- Body of a robot's base and shoulder joints; 1,000 a year.
- Datum: front face z = 0 on the joint axis; side port along +x at z = 78.
- Drive, from the front: Ø142 to z = 32, then Ø122. Twelve M5 screws on Ø132, first at 15°, pull it back and end at z = 44.
- A 1 mm ring, Ø139.6 to Ø149.3, lies in the front face, 0.05 proud.
- Next link: spigot Ø138.88, from x = 82 to 94, 28 radial M3 countersunk screws at x = 87.8, first at 6.4°. Ø3 x 8 dowel at radius 66.3, toward +y. A 10 mm band or collar covers the screws, on Ø146.
- Cover: Ø152; rims 1 mm apart about a plane crossing the axis at z = 137, rising 18° toward +x.
- A 7 mm bundle of leads passes from port to cover beside the drive.
- 350 N m, turning or tipping. Splashes.

Two crossing cylinders, hollow and with a ledge inside, suit a gravity die with a sand core. A356 in the T6 temper holds the threads. The barrel is Ø152 with a 5 mm wall, and a 12 mm blend joins it to the port.

The ledge runs from z = 32 to 43. Its 11 mm give the M5 screws over two diameters of thread. Each carries 350 / (12 × 0.066) = 440 N of the joint's torque, which the clamped faces pass on by friction. Its bore is 123 mm, so the drive passes freely.

Behind the ledge the room is Ø142. That leaves 10 mm round the drive for the 7 mm bundle, and the port opens there. A 6 mm ring backs the socket.

Front face, front bore, ledge, ring recess, socket, neck and slanted rim are machined; the rest stays cast and painted. Small ticks by the front face and the port mark the joint's zero.

The part in CadQuery (millimetres):

```python
"""Large housing."""

import math
import cadquery as cq

barrel = 152  # outside of the housing
wall = 5
port = 150  # outside of the side port
port_z = 78  # front face to the port's axis
port_x = 84  # joint axis to the port's shoulder
blend = 12  # between barrel and port
length = 171  # front face to the top of the cap
seam_z = 137  # where the cover's seam crosses the axis
seam_angle = 18
socket = 139  # bore that takes the next link's spigot
throat = 126
dowel = (3, 8, 66.3)  # diameter, length, radius
# screws: count, thread, length, bolt circle
joint_screws = (28, 3, 10)  # radial, under the band
mount_screws = (12, 5, 30, 132)
main_bearing = (142, 22)  # crossed roller: outside, width
carrier_flange = 6
ledge_t = 11
spline_flange = 4
carrier = 122  # outside of the stator carrier
BAND = 10  # width of a black band
LIP_W = 1
LIP_PRESS = 0.6
INDEX_MARK = (5, 1, 0.5)  # length, width and depth of the ticks by which a joint is set to its zero
NECK_STEP = 2  # depth of the neck under the band
JOINT_GAP = 0.3
SPIGOT, THROAT_T = 12, 6  # depth of a socket, and the ring behind it
JOINT_SCREW_Z = 6.2  # two diameters from the ends of both neck and spigot
SET_FIT = 0.12  # play of a large spigot, which is centred as its screws are tightened
PRESS = 0.02  # interference of a dowel; half of it on a ground journal
REAM_STOCK, REAM_ROOM = 0.2, 0.6
SLIDE_RECESS = 0.95
SLIDE_EDGE = 0.2
SEAM_GAP = 1
SCREW_CLEARANCE = 3.4
SCREW_SINK = 6.8  # countersink for an ISO 10642 head

inside = barrel - 2 * wall
neck = port - 2 * NECK_STEP
slide_seat = neck + 2 * (LIP_W + LIP_PRESS + SLIDE_EDGE)
main_seat = main_bearing[0] + SET_FIT
ledge_z = main_bearing[1] + spline_flange + carrier_flange
ledge_d = carrier + 1
port_end = (port_x + BAND, 0, port_z)
side_port = cq.Plane(origin=port_end, xDir=(0, 0, -1), normal=(1, 0, 0))
port_section = cq.Plane(origin=port_end, xDir=(0, 0, -1), normal=(0, -1, 0))


def bevelled(corners):
    """(diameter, z) or (diameter, z, chamfer) corners as (radius, z) points."""
    points = []
    for k, (d, z, *cut) in enumerate(corners):
        if not cut:
            points.append((d / 2, z))
            continue
        for near in (corners[k - 1], corners[(k + 1) % len(corners)]):
            dr, dz = near[0] / 2 - d / 2, near[1] - z
            t = cut[0] / math.hypot(dr, dz)
            points.append((d / 2 + t * dr, z + t * dz))
    return points


def turned(corners, plane="XZ"):
    """A round piece from its half section."""
    return cq.Workplane(plane).polyline(bevelled(corners)).close().revolve(360, (0, 0), (0, 1))


# Barrel and side port with their blend and index marks, longer than the housing at all three ends
tee = (
    cq.Workplane(cq.Plane(origin=(0, 0, port_z - barrel), xDir=(-1, 0, 0), normal=(0, 0, 1)))
    .circle(barrel / 2)
    .extrude(2 * barrel)
    .union(
        cq.Workplane(cq.Plane(origin=(0, 0, port_z), xDir=(0, 0, 1), normal=(1, 0, 0)))
        .circle(port / 2)
        .extrude(barrel)
    )
)
tee = tee.edges().filter(lambda e: e.geomType() not in ("LINE", "CIRCLE")).fillet(blend)

mark_length, width, depth = INDEX_MARK
for end, diameter in (
    (cq.Plane(origin=(0, 0, mark_length), xDir=(1, 0, 0), normal=(0, 0, 1)), barrel),
    (cq.Plane(origin=(port_x - mark_length, 0, port_z), xDir=(0, 0, 1), normal=(-1, 0, 0)), port),
):
    mark = (
        cq.Workplane(end)
        .polyline([(0, depth - diameter / 2), (-width, -depth - diameter / 2), (width, -depth - diameter / 2)])
        .close()
        .extrude(-barrel / 2)
    )
    tee = tee.cut(mark)


# Front face, port end and the cover's slanting seam
def seam_height(x):
    a = math.radians(seam_angle)
    return seam_z + x * math.tan(a) - SEAM_GAP / 2 / math.cos(a)


envelope = (
    cq.Workplane("XZ")
    .polyline([(-barrel, 0), (port_end[0], 0), (port_end[0], seam_height(port_end[0])), (-barrel, seam_height(-barrel))])
    .close()
    .extrude(barrel, both=True)
)
housing = tee.intersect(envelope)

# The cored room: barrel with its ledge, and the port, which opens into it behind the ledge
reach = 30
ledge_end = ledge_z + ledge_t
port_bore = port - 2 * wall - 2
throat_z = -SPIGOT - THROAT_T
port_room = turned(
    [(0, -BAND - port_x), (port_bore, -BAND - port_x), (port_bore, throat_z - 3, 1.5),
     (throat, throat_z), (throat, reach), (0, reach)],
    port_section,
).cut(
    cq.Workplane("XY", origin=(0, 0, -reach)).circle((barrel - 0.6) / 2).extrude(reach + ledge_end + 3)
)
room = turned(
    [(0, -reach), (main_seat, -reach), (main_seat, ledge_z), (ledge_d, ledge_z), (ledge_d, ledge_end),
     (inside - 4, ledge_end), (inside, ledge_end + 2), (inside, length + reach), (0, length + reach)]
).union(port_room)
housing = housing.cut(room)

# The neck that carries a band, from its shoulder over its end into the socket
housing = housing.cut(
    turned(
        [(port + 30, 20), (port + 30, -BAND), (neck, -BAND), (neck, -JOINT_GAP),
         (socket, -JOINT_GAP, 0.4), (socket, -SPIGOT), (0, -SPIGOT), (0, 20)],
        port_section,
    )
)

# Radial screw holes
proud = 0.1  # the cutter's cone goes on over the face
sink_r, hole_r = SCREW_SINK / 2 + proud, SCREW_CLEARANCE / 2
cutter = (
    cq.Workplane("XY")
    .polyline([(0, 0), (0, sink_r), (hole_r - sink_r, hole_r), (-6 - proud, hole_r), (-6 - proud, 0)])
    .close()
    .revolve(360, (0, 0), (1, 0))
    .val()
)
screw_holes = (
    cq.Workplane(side_port)
    .workplane(offset=-JOINT_SCREW_Z)
    .polarArray(neck / 2 + proud, 180 / joint_screws[0], 360, joint_screws[0])
    .eachpoint(lambda loc: cutter.moved(loc), useLocalCoordinates=True, combine=False)
)
housing = housing.cut(screw_holes)

# A reamed hole, with its pilot drilled a little deeper
ream_d, ream_depth = dowel[0] - PRESS, dowel[1] / 2
dowel_hole = (
    cq.Workplane(side_port)
    .workplane(offset=-SPIGOT)
    .moveTo(0, dowel[2])
    .circle(ream_d / 2)
    .extrude(-ream_depth)
    .moveTo(0, dowel[2])
    .circle((ream_d - REAM_STOCK) / 2)
    .extrude(-ream_depth - REAM_ROOM)
)
housing = housing.cut(dowel_hole)

# recess for the slide ring
housing = housing.cut(
    turned(
        [(0, 0), (slide_seat + 2 * SLIDE_EDGE, 0), (slide_seat, SLIDE_EDGE), (slide_seat, SLIDE_RECESS),
         (main_seat, SLIDE_RECESS, 0.5), (main_seat, 3), (0, 3)]
    )
)

mount_holes = (
    cq.Workplane("XY", origin=(0, 0, ledge_z))
    .polarArray(mount_screws[3] / 2, 180 / mount_screws[0], 360, mount_screws[0])
    .circle(mount_screws[1] / 2)
    .extrude(ledge_t + 4)
)
housing = housing.cut(mount_holes)

result = housing
```
